A small toothed-belt drive on top of a robot arm's fork turns an adjusting screw. It needs a guard against fingers, hair and cables. Positions are from the screw's axis, heights from the fork's flat top.

- The screw's pulley is 31.7 mm across its flanges.
- The motor's axis is at x 10.1, y −26.2 mm. Its mounting plate, 41 mm long and 24 mm wide with round ends, slides 1 mm each way to tension the belt.
- Pulleys and shaft ends reach 20.5 mm high.
- M3 threads in the fork are at (0, 24) and (−20, −30) mm.
- Beside the motor the fork's top ends at x 29.5 mm, as far as y −30 mm; from there its edge slants in to (15, −44) mm and runs on at x 15 mm.
- The belt moves slowly, at 60 rpm on the motor. The guard carries no load but a hand leaning on it.
- It must come off to reach the belt.
- 20 a year, in a dry room, with no money for moulds.

Twenty a year without a mould means printing, and ABS is tough enough for a hand. The plan follows what lies inside: a taut outline round two circles, 23.6 mm in radius at the motor and 18.8 mm at the screw. With a 1.8 mm wall, that leaves about 1.2 mm to the motor's plate when it has slid to either end, and 1.2 mm to the pulley's flange.

The cover is 24 mm high with a 2.4 mm roof, so 21.6 mm inside, 1.1 mm over the shaft ends. The top edge has a 2 mm chamfer; at the corner 1.6 mm of plastic remains.

Both threads lie outside the outline, so two flat ears, 2.4 mm thick, run out to them at the foot. Each has a 3.4 mm hole. Two screws free the whole cover and leave the belt's tension alone.

Beside the motor the guard overhangs the fork's edge. Walls alone would leave a crescent up to 5.6 mm wide, through which hair or a thin cable can reach the belt. So its foot has a floor 2.4 mm thick round the motor's outer half, 1 mm clear of the motor's plate at both ends of its slide. The widest gap left at the fork's edge is 1.9 mm. That stops a 2 mm cable, but a few loose hairs could still pass, so long hair is tied back near the arm. The floor stays clear of the pulleys and the belt, and the cover lifts straight off. Printed roof down, the floor needs support, as the ears do.

The part in FreeCAD (millimetres):

```python
"""Belt cover. The screw's axis is at x = -39, y = 0; z = 0 is the fork's flat top."""

from math import acos, cos, degrees, radians, sin

import FreeCAD as App
import Part
from FreeCAD import Vector

HUMP_WALL = 2.4
LEAD_X = -39
BELT_SPAN = 28.1
BELT_TURN = 21
BELT_SLIDE = 1  # the motor's plate slides this far each way to tension the belt
MOTOR_PLATE, PLATE_GAP = (41, 24), 1  # length and width; the floor's distance from it
GEARMOTOR_AT = (LEAD_X + BELT_SPAN * sin(radians(BELT_TURN)), -BELT_SPAN * cos(radians(BELT_TURN)))
BELT_COVER, BELT_COVER_BOLTS = (23.6, 18.8, 24), [(-39, 24), (-59, -30)]  # radius at the motor and at the screw, height
CLEARANCE = 3.4  # M3

UP = Vector(0, 0, 1)


def belt_line(a, ra, b, rb):
    """The face that a taut line round two circles encloses."""
    a, b = Vector(*a), Vector(*b)
    lean = degrees(acos((ra - rb) / (b - a).Length))
    along = (b - a).normalize()

    def on(centre, r, angle):
        return centre + App.Rotation(UP, angle).multVec(along) * r

    return Part.Face(Part.Wire([
        Part.Arc(on(a, ra, lean), on(a, ra, 180), on(a, ra, -lean)).toShape(),
        Part.LineSegment(on(a, ra, -lean), on(b, rb, -lean)).toShape(),
        Part.Arc(on(b, rb, -lean), on(b, rb, 0), on(b, rb, lean)).toShape(),
        Part.LineSegment(on(b, rb, lean), on(a, ra, lean)).toShape(),
    ]))


at_motor, at_screw, height = BELT_COVER


def plan(inset):
    return belt_line(GEARMOTOR_AT, at_motor - inset, (LEAD_X, 0), at_screw - inset)


part = plan(0).extrude(UP * height)
part = part.makeChamfer(2, [e for e in part.Edges if e.CenterOfMass.z > height - 0.01])
ears = [belt_line(at, 5, (LEAD_X, GEARMOTOR_AT[1] / 2), 8).extrude(UP * HUMP_WALL) for at in BELT_COVER_BOLTS]
part = part.multiFuse(ears).removeSplitter()
part = part.cut(plan(1.8).extrude(UP * (height - HUMP_WALL)))

# A floor round the motor's outer half, where the cover overhangs the fork; its y points at the screw
floor = Part.makeCylinder(at_motor - 1, HUMP_WALL)
floor = floor.cut(Part.makeBox(2 * at_motor, at_motor, HUMP_WALL, Vector(-at_motor, 0, 0)))
# In this half the plate reaches furthest when it is slid away from the screw
slot_r = MOTOR_PLATE[1] / 2 + PLATE_GAP
slot_x = MOTOR_PLATE[0] / 2 + PLATE_GAP - slot_r
slot = belt_line((-slot_x, -BELT_SLIDE), slot_r, (slot_x, -BELT_SLIDE), slot_r)
floor = floor.cut(slot.extrude(UP * HUMP_WALL))
floor.Placement = App.Placement(Vector(*GEARMOTOR_AT), App.Rotation(UP, BELT_TURN))
part = part.fuse(floor).removeSplitter()

for x, y in BELT_COVER_BOLTS:
    part = part.cut(Part.makeCylinder(CLEARANCE / 2, HUMP_WALL + 2, Vector(x, y, -1)))

result = part
Part.show(result)
```
